Design the gear that turns the hollow ball screw of a 500 kg lift and also passes the screw's load into its bearing. Datum: lift axis, on the top face of the bearing, z up.

- Bearing below: the outer ring, 240 outside, turns with the gear and takes twelve M8 screws from below on 217, first at 7.5°. The inner ring, out to 178, stands still.
- Ball screw above: 140 outside, 100 bore, seated at z = 10, six M8 threads on 120.
- Pinion: module 2, 25 teeth, 150 mm from the axis, teeth from z = 3 to 24. The ratio is 5.
- The ball nut, 176 across, comes down to z = 14.
- Camera cables and plugs need a 90 mm bore.

The load is 5.4 kN with up to 1.2 kN·m of tilt. The screw turns at 60 rpm and needs 19 N·m, 42 at the rated lift force. 2,000 a year.

Five to one on a 25-tooth pinion means 125 teeth, 254 mm over the tips. I turn a heat-treated 42CrMo4 ring, drill it, and hob it on its register so the teeth run true with the bearing.

The teeth are 20 wide, from z = −3 to 17, and mesh over 14 mm. At 42 N·m the tooth force is 340 N, about 27 MPa at the root. The load on the web matters more. Tilt and thrust put about 90 N/mm round the screw, 26 mm inside the bearing seat, which gives roughly 130 MPa in the 10.5 mm web.

A lip 3 deep fits over the bearing's outer ring. Inside a diameter of 192 the underside is raised 1 mm, clear of the standing ring. A recess 1.5 deep centres the screw. The top is hollowed to 198 across and down to z = 11.5, so the nut keeps 2.5 mm below it.

The part in FreeCAD (millimetres):

```python
"""Lift gear."""

import math
import FreeCAD as App
import Part
from FreeCAD import Vector

CLEAR = {3: 3.4, 4: 4.5, 5: 5.5, 6: 6.6, 8: 9}
SUNK_HEAD = 2.24  # ISO 10642 head, in diameters
LEAD_IN = 0.5
BEARING_OD = 240
OUTER_BOLTS = (217, 12, 7.5)
MODULE = 2
BACKLASH = 0.1
LIFT_TEETH = 125
SCREW_D = 140
SCREW_BOLTS = (120, 6, 0)
SCREW_SEAT = 10
LIFT_GEAR_TOP = 17
LIFT_GEAR_PROFILE = [(45, 1, LEAD_IN), (96, 1), (96, 0), (BEARING_OD / 2, 0), (BEARING_OD / 2, -3, LEAD_IN), (127, -3, LEAD_IN), (127, LIFT_GEAR_TOP, LEAD_IN),
                     (99, LIFT_GEAR_TOP, LEAD_IN), (99, 11.5), (SCREW_D / 2 + 0.02, 11.5, 0.3), (SCREW_D / 2 + 0.02, SCREW_SEAT), (45, SCREW_SEAT, LEAD_IN)]


def polar(r, angle, z=0):
    return Vector(r * math.cos(math.radians(angle)), r * math.sin(math.radians(angle)), z)


def bolt_circle(d, count, start=0, z=0):
    return [polar(d / 2, start + 360 * k / count, z) for k in range(count)]


def chamfered(profile):
    """The corners of a turned profile; a corner (r, z, c) has a chamfer c."""
    points = []
    for k, (r, z, *c) in enumerate(profile):
        if not c:
            points.append((r, z))
        for other in (profile[k - 1], profile[(k + 1) % len(profile)]) if c else ():
            share = c[0] / math.dist((r, z), other[:2])
            points.append((r + (other[0] - r) * share, z + (other[1] - z) * share))
    return points


def section(profile):
    """Half the section of a turned piece, to revolve about z."""
    points = [Vector(r, 0, z) for r, z in chamfered(profile)]
    return Part.Face(Part.makePolygon(points + points[:1]))


def countersunk(d, depth, point):
    """A countersunk hole that goes up from a face that looks down."""
    head = SUNK_HEAD * d / 2
    return Part.makeCylinder(CLEAR[d] / 2, depth, point).fuse(Part.makeCone(head, 0, head, point))


def gear_outline(teeth, z=0):
    """Involute teeth of 20 degrees, one of them on +x."""
    r = MODULE * teeth / 2
    base, root, tip = r * math.cos(math.radians(20)), r - 1.25 * MODULE, r + MODULE + 0.3
    involute = lambda radius: math.degrees(math.sqrt(radius**2 / base**2 - 1) - math.acos(base / radius))
    half = lambda radius: math.degrees((math.pi * MODULE / 2 - BACKLASH) / (2 * r)) + involute(r) - involute(radius)
    radii, edges = (root, 0.6 * root + 0.4 * tip, tip), []
    for k in range(teeth):
        middle = 360 * k / teeth
        rise = [polar(q, middle - half(q), z) for q in radii]
        fall = [polar(q, middle + half(q), z) for q in reversed(radii)]
        edges.append(Part.Arc(*rise).toShape())
        edges.append(Part.LineSegment(rise[-1], fall[0]).toShape())
        edges.append(Part.Arc(*fall).toShape())
        edges.append(Part.LineSegment(fall[-1], polar(root, middle + 360 / teeth - half(root), z)).toShape())
    return Part.Face(Part.Wire(edges))


def toothed(profile, teeth):
    """A turned blank with its teeth cut."""
    low, high = min(p[1] for p in profile), max(p[1] for p in profile)
    gear = gear_outline(teeth, low - 1).extrude(Vector(0, 0, high - low + 2))
    half = section(profile)
    half.rotate(Vector(0, 0, 0), Vector(0, 0, 1), 180 / teeth)  # the seam falls in a gap between teeth
    blank = half.revolve(Vector(0, 0, 0), Vector(0, 0, 1), 360)
    return blank.common(gear)


gear = toothed(LIFT_GEAR_PROFILE, LIFT_TEETH)
holes = [Part.makeCylinder(4, LIFT_GEAR_TOP + 2, p) for p in bolt_circle(*OUTER_BOLTS, z=-1)]  # M8
holes += [countersunk(8, SCREW_SEAT, p) for p in bolt_circle(*SCREW_BOLTS, z=1)]

result = gear.cut(holes)
Part.show(result)
```
